This lower shell carries everything else in a 170 g quadcopter, 50,000 a year, in air up to 35 °C. From a datum on the ground midway between the rotors (nose to −y), cages of 43.3 mm radius stand at (±61, ±58.5), and from those centres 12 mm wide arm roots run inwards at 56° to x, 43.5–60 mm out, z 26.8–31, with screws at 47.6 (±3.9 aside) and 57.6 and leads rising at 52.6 (their plugs need 4.8 × 7.6 mm, and the arm cover's barbs reach ±4.15 aside and z 32.45); a landing lifts each centre with 12 N. It also takes a battery 33.6 × 12.4 mm (y −14 to 48.5, on z 27.2, drawn out aft, lower edges rebated 1.6 high beyond x ±15.4), its 17 × 2 mm connector flange from y −17.3, a board tray at z 39.85 (screws ±19.6, ±15.5), a deck at z 43 (±44, 0), canopy screws (±22.5, ±25), a camera fork under z 26 (±7.5, −41.5), whose camera tilts about y −57, z 33.3, sweeps 9.8 mm back and has a lead 5.1 mm wide, and a video board at z 30.6 (±12, −26).

So many neighbours call for one moulded ABS shell, with 1.1 mm in the floor and main walls. I part it at the deck's seam, z 43. The cavity then forms everything that opens downwards, and the core forms the battery bay.

The arm roots enter pockets from below, so a landing presses them against the pocket's roof. The arm pivots at the shell's edge, about 44 mm out. The inner screw then pulls 12 × 44/13.8 = 38 N, in a 3.8 mm boss with a 1.35 mm pilot.

Bay walls guide the battery with 0.25 mm a side, and the mouth has a ramp. Two rails fill its rebates, so an upside-down pack cannot go home. Wells from below let the deck's and canopy's screws start near the seam, which keeps them short. The nose is cut back under an overhang to make room for the camera, with a notch for its lead. Twenty-three slots, 1.6 mm wide, let air through the floor.

The part in CadQuery (millimetres):

```python
"""Belly."""

import math
import cadquery as cq

WALL = 1.1
DRAFT = 1
PIN_SLOPE = 0.009  # the least draft, on core pins and slides
BOSS_D, PILOT_D, CLEAR_D, HEAD_ROOM_D = 3.8, 1.35, 1.9, 3.7  # for 1.7 mm thread-forming screws
SMALL_PILOT_D = 1.1  # for 1.4 mm thread-forming screws
LEAD_IN = 0.3
MOTOR_X, MOTOR_Y = 61, 58.5
ARM_ANGLE = 56
CORNERS = {  # x, y, heading of the arm, hand (1: A, anticlockwise; -1: B), angle of a blade
    "front right": (-MOTOR_X, -MOTOR_Y, ARM_ANGLE, 1, 43),
    "front left": (MOTOR_X, -MOTOR_Y, 180 - ARM_ANGLE, -1, 19),
    "rear left": (MOTOR_X, MOTOR_Y, 180 + ARM_ANGLE, 1, 48),
    "rear right": (-MOTOR_X, MOTOR_Y, -ARM_ANGLE, -1, 45),
}
LOW_HOOP_R = 41.2
HOOP_WALL = 1.1
HOOP_STEP = 1  # from the outside of a cage's lower hoop to the bore of its upper hoop
TOP_HOOP_BORE_R = LOW_HOOP_R + HOOP_STEP
TOP_HOOP_R = TOP_HOOP_BORE_R + HOOP_WALL
ARM_TOP = 31
TONGUE_FROM, TONGUE_KNEE, TONGUE_TO, TONGUE_HALF, TONGUE_END_HALF, TONGUE_PLAY = 43.5, 55, 60, 6, 2.5, 0.2
TONGUE_SCREWS = [(47.6, -3.9), (47.6, 3.9), (57.6, 0)]  # two take a knock on the cage from above, the third a landing
PLUG_WAY = (4.8, 7.6)
WIRE_HOLE_X = 52.6
BELLY_Z = 26
SEAM_Z = 43
FLOOR_Z = BELLY_Z + WALL
WING_TIP_X, WING_TIP_R, WING_CORNER_R = 52, 36, 9
NOSE_Y, NOSE_R, NOSE_CORNER_R = 50.3, 75, 8
BITE_R = TOP_HOOP_R + 0.15
BELLY_SKIN = [(BELLY_Z, 1.6, 2.4, 1.6), (28, 0.4, 0.8, 0.4), (SEAM_Z, 0, 0, 0)]
BELLY_ROOM = [(FLOOR_Z, 2.3, 3, 2.3), (28.4, 1.5, 1.9, 1.5), (SEAM_Z + 1, 1.07, 1.05, 1.07)]
CHIN_Y = -46.5
BODY_SCREWS = [(-44, 0), (44, 0)]  # hold the deck
CANOPY_SCREWS = [(x, y) for x in (-22.5, 22.5) for y in (-25, 25)]  # pass from the belly through the deck into the canopy
BODY_SCREW_Z, CANOPY_SCREW_Z, SPIGOT_H = 40.8, 41.8, 1
ARM_BOSS_H, FORK_BOSS_H = 4.5, 5.5
LEAD_NOTCH_HALF, LEAD_NOTCH_Z = 3.4, 34.5
VENT_W = 1.6
VENTS = [(x, y, y + 13) for x in (-7, -3.5, 0, 3.5, 7) for y in (-34, 5, 22)] + [(s * x, -4, 4) for s in (-1, 1) for x in (21.5, 25, 33.5, 37)]  # x, from y, to y: under the video module, the pack and the wings
FORK_SCREWS = [(-7.5, -41.5), (7.5, -41.5)]
PACK_HALF = 16.8
PACK_FRONT_Y = -14
PACK_H = 12.4
PACK_Z, PACK_PLAY = FLOOR_Z + 0.1, 0.25
PACK_SEAM_Z = PACK_Z + PACK_H / 2
KEY_X, KEY_H, KEY_END_Y = 15.4, 1.6, 45  # rebates along the pack's lower edges run on the bay's two rails, which bar a pack that is upside down
PACK_SOCKET_HALF = 5
BAY_HALF, BAY_TOP, BAY_WALL_END_Y = PACK_HALF + PACK_PLAY, PACK_Z + PACK_H + PACK_PLAY, 33
BAY_FRONT_Y = PACK_FRONT_Y - 0.1
FLANGE_HALF, FLANGE_T = 8.5, 2
FLANGE_Y = BAY_FRONT_Y - WALL - 0.1
BOARD_SCREWS = [(x, y) for x in (-19.6, 19.6) for y in (-15.5, 15.5)]
VIDEO_Z = FLOOR_Z + 3.5  # air from the vents passes under it
VIDEO_SCREWS, VIDEO_RESTS = [(-12, -26), (12, -26)], [(x, -36.7) for x in (-11, 0, 11)]


def group(shapes):
    return cq.Workplane().newObject(shapes)


def flat(points):
    return cq.Face.makeFromWires(cq.Wire.makePolygon([cq.Vector(x, y, 0) for x, y in points], close=True))


def peg(d, z0, z1, at=(0, 0), draft=DRAFT):
    """A boss or core pin, d across at z0 and narrowing toward z1."""
    h = abs(z1 - z0)
    return cq.Solid.makeCone(d / 2, d / 2 - h * math.tan(math.radians(draft)), h, cq.Vector(*at, z0), cq.Vector(0, 0, math.copysign(1, z1 - z0)))


def prism(face, z0, z1, draft=DRAFT):
    """A face of the XY plane, full size at z0 and narrowing toward z1."""
    near = face.moved(cq.Location((0, 0, z0))).outerWire()
    far = near.offset2D(-abs(z1 - z0) * math.tan(math.radians(draft)), "intersection")[0]
    return cq.Solid.makeLoft([near, far.moved(cq.Location((0, 0, z1 - z0)))], True)


def slab(x0, x1, y0, y1, z0, z1, draft=DRAFT):
    """A rib or pocket, full size at z0 and narrowing toward z1."""
    return prism(flat([(x0, y0), (x1, y0), (x1, y1), (x0, y1)]), z0, z1, draft)


def across(profile, x0, x1):
    """An outline of (y, z) drawn along X."""
    return cq.Workplane("YZ", origin=(x0, 0, 0)).polyline(profile).close().extrude(x1 - x0).val()


def screw_hole(d, z0, z1, at):
    """A cored hole with a lead-in at its mouth, z0."""
    way = math.copysign(1, z1 - z0)
    profile = [(0, z0), (d / 2 + LEAD_IN, z0), (d / 2, z0 + way * LEAD_IN), (d / 2 - PIN_SLOPE * abs(z1 - z0), z1), (0, z1)]
    return cq.Workplane("XZ", origin=(*at, 0)).polyline(profile).close().revolve(360, (0, 0, 0), (0, 1, 0)).val()


def pair(shape):
    return group([shape, shape.mirror("YZ")])


def corner(name):
    x, y, heading, _, _ = CORNERS[name]
    return cq.Location((x, y, 0), (0, 0, 1), heading)


def tongue_plan(start, grow=0.0):
    """The arm's root, which lies in a pocket under the belly."""
    half = [(start, TONGUE_HALF + grow), (TONGUE_KNEE + grow / 3, TONGUE_HALF + grow), (TONGUE_TO + grow, TONGUE_END_HALF + grow / 2)]
    return flat([*((x, -y) for x, y in half), *reversed(half)])


def halfway(centre, start, end):
    """The middle of an arc."""
    return centre + (start + end - centre * 2).normalized() * (start - centre).Length


def rounding(centre, r, cage, bite_r, corner_r, side):
    """Start, middle and end of the arc that rounds the corner between an outer arc and the bite of a cage."""
    way = cage - centre
    along = ((r - corner_r) ** 2 - (bite_r + corner_r) ** 2 + way.Length**2) / (2 * way.Length)
    aside = side * math.sqrt((r - corner_r) ** 2 - along**2)
    u = way.normalized()
    pivot = centre + u * along + cq.Vector(-u.y, u.x, 0) * aside
    start = centre + (pivot - centre).normalized() * r
    end = cage + (pivot - cage).normalized() * bite_r
    return [start, halfway(pivot, start, end), end]


def body_plan(z, bite=0.0, tip=0.0, nose=0.0):
    """The cross that the four cages leave between them, set back by so much at the cages, the wing tips and the nose."""
    cage = cq.Vector(MOTOR_X, MOTOR_Y, 0)
    wing_corner = rounding(cq.Vector(WING_TIP_X - WING_TIP_R, 0, 0), WING_TIP_R - tip, cage, BITE_R + bite, WING_CORNER_R - bite, -1)
    nose_corner = rounding(cq.Vector(0, NOSE_Y - NOSE_R, 0), NOSE_R - nose, cage, BITE_R + bite, NOSE_CORNER_R - bite, 1)
    quarter = [(p.x, p.y) for p in (*wing_corner, halfway(cage, wing_corner[-1], nose_corner[-1]), *reversed(nose_corner))]
    half = [*quarter, (0, NOSE_Y - nose), *((-x, y) for x, y in reversed(quarter)), (tip - WING_TIP_X, 0)]
    outline = half + [(-x, -y) for x, y in half]  # ends and middles of the arcs by turns
    plan = cq.Workplane(origin=(0, 0, z)).moveTo(*outline[0])
    for middle, end in zip(outline[1::2], outline[2::2] + outline[:1]):
        plan = plan.threePointArc(middle, end)
    return plan.close().val()


def hull(levels):
    return cq.Workplane(obj=cq.Solid.makeLoft([body_plan(*level) for level in levels], True))


def chin(y, top):
    """The room in front of y, under the overhang of the nose."""
    return across([(y - 10, top), (y, top), (y + 0.4, BELLY_Z - 1), (y - 10, BELLY_Z - 1)], -MOTOR_X / 2, MOTOR_X / 2)


def arm_pockets(grow=0.0):
    pocket = prism(tongue_plan(TONGUE_FROM - 5, TONGUE_PLAY + grow), BELLY_Z - 0.5, ARM_TOP + grow)
    return group([pocket.moved(corner(name)) for name in CORNERS])


def screw_wells():
    return group([peg(HEAD_ROOM_D + 0.35, BELLY_Z - 0.5, z, at, 0.7) for places, z in ((BODY_SCREWS, BODY_SCREW_Z), (CANOPY_SCREWS, CANOPY_SCREW_Z)) for at in places])


def belly_notches():
    """The mouth of the battery bay with its ramp, and the notch for the camera's lead."""
    mouth = [(WING_TIP_R, FLOOR_Z), (NOSE_Y - 3, FLOOR_Z), (NOSE_Y + 1, BELLY_Z), (NOSE_Y + 1, SEAM_Z + 1), (WING_TIP_R, SEAM_Z + 1)]
    return group([
        across(mouth, -MOTOR_X, MOTOR_X).intersect(slab(-BAY_HALF - 0.3, BAY_HALF + 0.3, WING_TIP_R, NOSE_Y + 5, SEAM_Z + 1, BELLY_Z)),
        slab(-LEAD_NOTCH_HALF, LEAD_NOTCH_HALF, -NOSE_Y - 2, CHIN_Y + 3, SEAM_Z + 1, LEAD_NOTCH_Z),
    ])


ARM_SCREWS = [(corner(name) * cq.Location((*at, 0))).toTuple()[0][:2] for name in CORNERS for at in TONGUE_SCREWS]


def belly_room():
    return hull(BELLY_ROOM).cut(chin(CHIN_Y + WALL, SEAM_Z + 2)).cut(arm_pockets(WALL))


def belly_pilots():
    """The pilot holes for the screws of the arms and the camera's fork, cored from below."""
    return group([
        *(screw_hole(PILOT_D, ARM_TOP, ARM_TOP + ARM_BOSS_H, at) for at in ARM_SCREWS),
        *(screw_hole(PILOT_D, BELLY_Z, FLOOR_Z + FORK_BOSS_H, at) for at in FORK_SCREWS),
    ])


def make_belly():
    flange_back = FLANGE_Y - FLANGE_T - 0.1
    belly = hull(BELLY_SKIN).cut(chin(CHIN_Y, SEAM_Z - WALL)).cut(belly_room()).cut(arm_pockets())
    # battery bay: side walls, front stop, and the slot of the connector's flange
    belly = (
        belly
        .union(pair(slab(BAY_HALF - 0.05, BAY_HALF + WALL + 0.1, -18, BAY_WALL_END_Y, FLOOR_Z, BAY_TOP, 0.6)))
        .union(pair(slab(PACK_SOCKET_HALF + 0.3, BAY_HALF + 0.5, BAY_FRONT_Y - WALL - 0.1, BAY_FRONT_Y + 0.05, FLOOR_Z, BAY_TOP, 0.6)))
        .union(pair(slab(FLANGE_HALF + 0.1, FLANGE_HALF + 0.1 + WALL, flange_back - WALL, BAY_FRONT_Y - 0.5, FLOOR_Z, PACK_SEAM_Z + 2, 0.6)))
        .union(pair(slab(FLANGE_HALF - 2, FLANGE_HALF + 0.6, flange_back - WALL, flange_back, FLOOR_Z, PACK_SEAM_Z + 2, 0.6)))
    )
    # bosses
    belly = (
        belly
        .union(group([peg(BOSS_D + 0.3, FLOOR_Z, BAY_TOP, at, 0.7) for at in BOARD_SCREWS]))
        .union(group([peg(BOSS_D, ARM_TOP + 0.5, ARM_TOP + ARM_BOSS_H, at) for at in ARM_SCREWS]))
        .union(group([peg(BOSS_D, FLOOR_Z, FLOOR_Z + FORK_BOSS_H, at) for at in FORK_SCREWS]))
        .union(group([peg(BOSS_D - 0.4, FLOOR_Z, VIDEO_Z, at) for at in VIDEO_SCREWS] + [peg(2, FLOOR_Z, VIDEO_Z, at) for at in VIDEO_RESTS]))
        .cut(group([screw_hole(SMALL_PILOT_D, VIDEO_Z, FLOOR_Z - 0.2, at) for at in VIDEO_SCREWS]))
        .union(group([peg(HEAD_ROOM_D + 2.45, FLOOR_Z, SEAM_Z, at, 0.6) for at in BODY_SCREWS + CANOPY_SCREWS]))
        .cut(screw_wells())
        .cut(group([peg(BOSS_D + 0.15, SEAM_Z, SEAM_Z - SPIGOT_H, at, 5) for at in BODY_SCREWS]))
        .cut(group([peg(CLEAR_D + 0.1, SEAM_Z, BODY_SCREW_Z, at) for at in BODY_SCREWS + CANOPY_SCREWS]))
        .cut(group([screw_hole(PILOT_D, BAY_TOP, BAY_TOP - 7, at) for at in BOARD_SCREWS]))
        .cut(belly_pilots())
    )
    long, wide = PLUG_WAY[0] / 2 + 0.2, PLUG_WAY[1] / 2 + 0.8  # clear of the plug and of the arm cover's barbs
    wire_hole = slab(WIRE_HOLE_X - long, WIRE_HOLE_X + long, -wide, wide, ARM_TOP, ARM_TOP + WALL)
    belly = belly.cut(group([wire_hole.moved(corner(name)) for name in CORNERS])).cut(belly_notches())
    belly = belly.union(pair(slab(KEY_X + PACK_PLAY, BAY_HALF + 0.1, BAY_FRONT_Y - 0.5, KEY_END_Y, FLOOR_Z, PACK_Z + KEY_H - 0.2)))  # the rails that key the pack
    vents = [cq.Workplane(origin=(x, (y0 + y1) / 2, BELLY_Z)).slot2D(y1 - y0, VENT_W, 90).extrude(WALL).val() for x, y0, y1 in VENTS]
    return belly.cut(group(vents))


result = make_belly()
```
